Inside a plug-in relay socket, this part carries 17 A from a screw terminal to a removable round pin. Take the socket's axis as x = y = 0 and the part's underside as z = 0. The M3.5 screw stands at x 4.8, y 18.5, with a 7.6 mm square clamp washer above and a nut below. The 2.38 mm pin comes down at x 3.34, y 8.06 from z 12 and stops at z 5; it should be gripped with about 14 N in all, and released, many times. The walled cell spans x 1.2 to 8.4 at the terminal, starts at x 0.5 beside the pin, runs from y 6.4 to 22.9, and has a 1 mm wall along the diagonal x = y. From z 0 to 0.8, two sills close its outer end from y 21.6 on, except for a 4.2 mm gap in line with the screw. Its roof is at z 12 within 11.5 mm of the socket's axis, at z 2.7 out to 13.5 mm, and at z 0.8 beyond, where it is open above the terminal. We need 200,000 a year.

One piece from screw to pin avoids a joint in a 17 A path. Spring-hard brass both conducts and springs, and a progressive die pierces, trims and bends it from 0.8 mm strip; it is then tinned.

The clip has two leaves, 3 mm wide at the root and 8.7 mm long. They lean in by 4.1° to a 1.95 mm gap, so the pin bends each by about 0.2 mm for an estimated 7 N. At the root that is 7 × 9.8 / 0.32 = 214 MPa, which spring-hard brass stands. Flared lips lead the pin in.

One leaf has a long heel, 0.9 mm high, that adds section between the clip's narrow floor and the run. The run widens 1 mm beyond each bend, so the bends do not tear. The pad is 6.8 mm wide with a 3.7 mm hole, which leaves 2.5 mm² beside the screw.

The part in OpenSCAD (millimetres):

```openscad
// Inner conductor right.

$fn = 96;
eps = 0.01;

PIN_CIRCLE = 17.45;
PIN_NEAR = PIN_CIRCLE / 2 * sin(22.5);
BAY_PITCH = 9.6;
SCREW_Y = 18.5;
INNER_X = BAY_PITCH / 2;
STRIP_T = 0.8;
STRIP_R = 0.7;
RELIEF = 1;
PAD_W = 6.8;
PAD_OUT = 21.5;
PAD_HOLE = 3.7;
PAD_TAB_W = 2.2;
PAD_TAB_L = 1.1;
CLIP_FLOOR = 1.8;
CLIP_IN = 6.8;
CLIP_HEEL = 13.1;
HEEL_H = 0.9;
CLIP_GAP = 1.95;
CLIP_W = 3;
CLIP_LEAN = 4.1;
LIP_W = 2.5;
LIP_L = 0.8;
LIP_ANGLE = 30;
CLIP_L = ((CLIP_FLOOR - CLIP_GAP) / 2 + STRIP_R) / sin(CLIP_LEAN);

// An outline from its right half; a corner is x, y and perhaps a radius.
function symmetric(half) =
    concat(half, [for (i = [len(half) - 1:-1:0]) [-half[i][0], half[i][1], half[i][2]]]);

// Outer end of a screw pad, with the stub of its tie to the strip.
function pad_end(middle) =
    let (half = [[PAD_W / 2, PAD_OUT, 0.5],
                 [PAD_TAB_W / 2, PAD_OUT, 0.4],
                 [PAD_TAB_W / 2, PAD_OUT + PAD_TAB_L]])
    [for (c = symmetric(half)) [middle + c[0], c[1], c[2]]];

LEAF = [[0, 0], [0, CLIP_L], [LIP_W, CLIP_L], [CLIP_W, 0]];
HEELED_LEAF = [LEAF[0], LEAF[1], LEAF[2], [CLIP_W, HEEL_H, 0.5],
               [CLIP_HEEL - CLIP_IN, HEEL_H, 0.4], [CLIP_HEEL - CLIP_IN, 0]];
LIP = [[0, 0], [0, LIP_L, 0.4], [LIP_W, LIP_L, 0.4], [LIP_W, 0]];
FLOOR_IN = PIN_NEAR - CLIP_FLOOR / 2;
FLOOR_OUT = PIN_NEAR + CLIP_FLOOR / 2;
CLIP_OUT = CLIP_IN + CLIP_W;
INNER_EDGE = INNER_X + PAD_W / 2;
INNER_RUN = concat(
    [[FLOOR_OUT, CLIP_OUT], [FLOOR_OUT, CLIP_OUT + RELIEF, 0.5], [INNER_EDGE, CLIP_OUT + RELIEF, 0.5]],
    pad_end(INNER_X),
    [[INNER_EDGE - PAD_W, CLIP_HEEL + RELIEF, 0.4], [FLOOR_IN, CLIP_HEEL + RELIEF, 0.5], [FLOOR_IN, CLIP_HEEL]]
);

function unit(v) = v / norm(v);

// Points of the arc that rounds corner p between its neighbours a and b.
function arc(a, p, b, r) =
    let (u = unit(a - p),
         v = unit(b - p),
         half = acos(u * v) / 2,
         centre = p + unit(u + v) * r / sin(half),
         first = p + u * r / tan(half) - centre,
         start = atan2(first[1], first[0]),
         sweep = -sign(cross(u, v)) * (180 - 2 * half),
         n = ceil($fn / 4))
    [for (i = [0:n]) centre + r * [cos(start + sweep * i / n), sin(start + sweep * i / n)]];

// A face from corners.
module outline(corners) {
    n = len(corners);
    xy = [for (c = corners) [c[0], c[1]]];
    polygon([
        for (i = [0:n - 1])
            for (q = is_undef(corners[i][2])
                    ? [xy[i]]
                    : arc(xy[(i + n - 1) % n], xy[i], xy[(i + 1) % n], corners[i][2]))
                q
    ]);
}

// Turns a sheet about the axis of the bend at its edge y = 0.
module fold(angle) {
    translate([0, 0, STRIP_T + STRIP_R])
        rotate([angle, 0, 0])
            translate([0, 0, -STRIP_T - STRIP_R])
                children();
}

// Section of a bend, run on by eps into the sheet at both ends.
module bend_section(angle) {
    n = ceil($fn * angle / 360);
    outer = STRIP_T + STRIP_R;
    run_on = eps * [cos(angle), sin(angle)];
    function at(r, a) = [r * sin(a), outer - r * cos(a)];
    polygon(concat(
        [[-eps, 0]],
        [for (i = [0:n]) at(outer, angle * i / n)],
        [at(outer, angle) + run_on, at(STRIP_R, angle) + run_on],
        [for (i = [n:-1:0]) at(STRIP_R, angle * i / n)],
        [[-eps, STRIP_T]]
    ));
}

// A bend and its leg, rising from the edge y = 0 of a sheet that lies on z = 0.
module flange(corners, angle = 90) {
    width = corners[len(corners) - 1][0];
    rotate([90, 0, 90])
        linear_extrude(width)
            bend_section(angle);
    fold(angle)
        linear_extrude(STRIP_T)
            outline(corners);
}

// A leaf that leans in to the pin and ends in a flared lip
module clip_leaf(corners) {
    flange(corners, 90 + CLIP_LEAN);
    fold(90 + CLIP_LEAN)
        translate([0, CLIP_L, STRIP_T])
            mirror([0, 0, 1])
                flange(LIP, LIP_ANGLE);
}

// Two leaves on a floor; the long heel of one keeps a full section between them and the run
module clip() {
    translate([FLOOR_IN, CLIP_IN, 0])
        cube([CLIP_FLOOR, CLIP_HEEL - CLIP_IN, STRIP_T]);
    translate([FLOOR_IN, CLIP_IN, 0])
        rotate([0, 0, 90])
            clip_leaf(HEELED_LEAF);
    translate([FLOOR_OUT, CLIP_IN, 0])
        mirror([1, 0, 0])
            rotate([0, 0, 90])
                clip_leaf(LEAF);
}

union() {
    difference() {
        linear_extrude(STRIP_T)
            outline(INNER_RUN);
        translate([INNER_X, SCREW_Y, -eps])
            cylinder(d = PAD_HOLE, h = STRIP_T + 2 * eps);
    }
    clip();
}
```
